In a resin board 3 mm thick (Z = -3 to 0), a conductor between Z = -2.1 and -0.9 must bring 69 A rms from a stator wire, soldered in front of the board at X = 23.2, Y about -13, to two diode leads at X = 5 and 9. These are 1.5 mm wide, have their lower faces at Y = -2.1, and stand out of the front to Z = -7.4. It also feeds a small diode, whose 1.35 mm wire lies at Z = -0.9 along X = 0 from Y = -7 upward. The direct way is taken: another phase fills Y = -7 to -4.8 from X = 12.5 to 22, then falls at 25° toward a terminal that begins at X = 27. A further conductor starts at X = -3.8, and the board ends at Y = -14.5. At least 0.8 mm of resin must separate conductors. Yearly need: 200,000.

With the straight route blocked, the current has to pass underneath. Stamped ETP copper, 1.2 mm and tinned, allows any outline in the plane and bends out for the terminals.

From the two prongs a stem, 6.4 wide, goes down to a track between Y = -13.5 and -8. That is 5.5 x 1.2 = 6.6 mm², or 10 A/mm², with 1.0 mm of resin to the other phase and about 1 mm to the board's edge. Near the stator tab the upper edge falls at 25°, parallel to the neighbour.

The tab bends out over its 4 mm root, so the track is notched beside the bend to free it. This leaves a neck of 3.0 x 1.2 = 3.6 mm² at 19 A/mm², the tightest spot of the track, but only about a millimetre long.

The prongs are 2.4 wide in the bend and 1.5 where they lie on the leads. A spur runs to X = -1.5 under the small diode's wire and stays 2.3 from the next conductor.

CAD program (build123d, mm):

```python
"""V strip."""

from functools import cache
from math import radians, tan
from build123d import *

DRAFT = 1
NEGATIVE_UNDER = 5
POSITIVE_UNDER = 8
STATION = 14
STATIONS = [k * STATION for k in (1.5, 0.5, -0.5, -1.5)]
WINDOWS = [STATION, 0, -STATION]
LEAD_T = 1.2
LEAD_Y = (NEGATIVE_UNDER - POSITIVE_UNDER) / 2
BOARD_T = 3
STRIP_T, BEND_R, STRIP_R, RELIEF = 1.2, 1, 0.4, 0.5
STRIP_FRONT = -(BOARD_T + STRIP_T) / 2
PRONG_X, PRONG_W, PRONG_TIP, TAB_R = 2, 1.5, -7.4, 0.7
PRONG_ROOT = LEAD_Y - LEAD_T / 2 - STRIP_T - BEND_R
INNER_TAB, OUTER_TAB, TAB_W, TAB_ROOT, TAB_TIP = 23.2, 29, 2.2, -11.5, -6.5
PRONG_BEND_W, TAB_BEND_W = 2.4, 4               # the tabs stay wide up to the board's face
UPPER = (-7, PRONG_ROOT - RELIEF)
LOWER = (-13.5, -8)
KNEE_X, KNEE_ANGLE = 22, 25                     # where two tracks turn down to their tabs
MITRE = 3
SPUR = 1.5
FROM_CORNER = (Align.MIN, Align.MIN)


def lean(depth, draft=DRAFT):
    return depth * tan(radians(draft))


def tooth(x, width, foot, top):
    """Four corners of a tooth on a track's upper edge, from right to left."""
    return [(x + width / 2, foot), (x + width / 2, top), (x - width / 2, top), (x - width / 2, foot)]


def phase_layout(station, window=None):
    """The buried outline of a stator strip, and its tabs (x, root, width in the bend, width, tip, way). A spur reaches the window."""
    side, middle = (1 if station > 0 else -1), abs(station)
    outer = middle > STATION
    tab, stem, neck = (OUTER_TAB if outer else INNER_TAB), PRONG_X + PRONG_BEND_W / 2, TAB_ROOT + RELIEF
    left, right, prongs = tab - TAB_BEND_W / 2, tab + TAB_BEND_W / 2, [middle + PRONG_X, middle - PRONG_X]
    fork = [p for x in prongs for p in tooth(x, PRONG_BEND_W, UPPER[1], PRONG_ROOT)]
    spur = [] if window is None else [(abs(window) - SPUR, UPPER[1]), (abs(window) - SPUR, UPPER[0])]
    if outer:       # along the upper track, which widens toward the tab
        points = fork + spur + [(KNEE_X, UPPER[0]), (left, UPPER[0] - lean(left - KNEE_X, KNEE_ANGLE)), (left, TAB_ROOT), (right, TAB_ROOT),
                                (right, UPPER[1] - MITRE), (right - MITRE, UPPER[1])]
    else:           # down a stem, then along the lower track, which is notched beside the tab's bend
        points = fork[1:] + spur + [(middle - stem, UPPER[0])] if spur else fork[1:-1]
        points += [(middle - stem, LOWER[0]), (left - MITRE, LOWER[0]), (left - STRIP_T, neck), (left, neck), (left, TAB_ROOT), (right, TAB_ROOT),
                   (right, LOWER[1] - lean(right - KNEE_X, KNEE_ANGLE)), (KNEE_X, LOWER[1]), (middle + stem, LOWER[1])]
    tabs = [(side * x, PRONG_ROOT, PRONG_BEND_W, PRONG_W, PRONG_TIP, 1) for x in prongs] + [(side * tab, TAB_ROOT, TAB_BEND_W, TAB_W, TAB_TIP, -1)]
    return [(side * x, y) for x, y in points][::side], tabs


V_LAYOUT = phase_layout(STATIONS[1], WINDOWS[1])


def bent_tab(bend_w, width, tip):
    """A tab that leaves the strip toward +Y and turns out through the board's face."""
    with BuildPart() as part:
        with BuildSketch(Plane.YZ):
            with Locations((0, STRIP_FRONT - BEND_R)):
                Circle(BEND_R + STRIP_T)
                Circle(BEND_R, mode=Mode.SUBTRACT)
                Rectangle(BOARD_T, BOARD_T, align=FROM_CORNER, mode=Mode.INTERSECT)
        extrude(amount=bend_w / 2, both=True)
        with BuildSketch(Plane.YZ), Locations((BEND_R, tip)):
            Rectangle(STRIP_T, STRIP_FRONT - BEND_R - tip, align=FROM_CORNER)
        extrude(amount=width / 2, both=True)
        fillet(part.edges().filter_by(Axis.Y).group_by(Axis.Z)[0], TAB_R)
    return part.part


def strip(points, tabs):
    roots = [root for _, root, *_ in tabs]
    with BuildPart() as part:
        with BuildSketch(Plane.XY.offset(STRIP_FRONT)) as flat:
            Polygon(*points, align=None)
            fillet([v for v in flat.vertices() if all(abs(v.Y - root) > 0.01 for root in roots)], STRIP_R)
        extrude(amount=STRIP_T)
        for x, root, bend_w, width, tip, way in tabs:
            with Locations(Location((x, root), 90 - 90 * way)):
                add(bent_tab(bend_w, width, tip))
    return part.part


@cache
def make_v_strip():
    return strip(*V_LAYOUT)


result = make_v_strip()
```
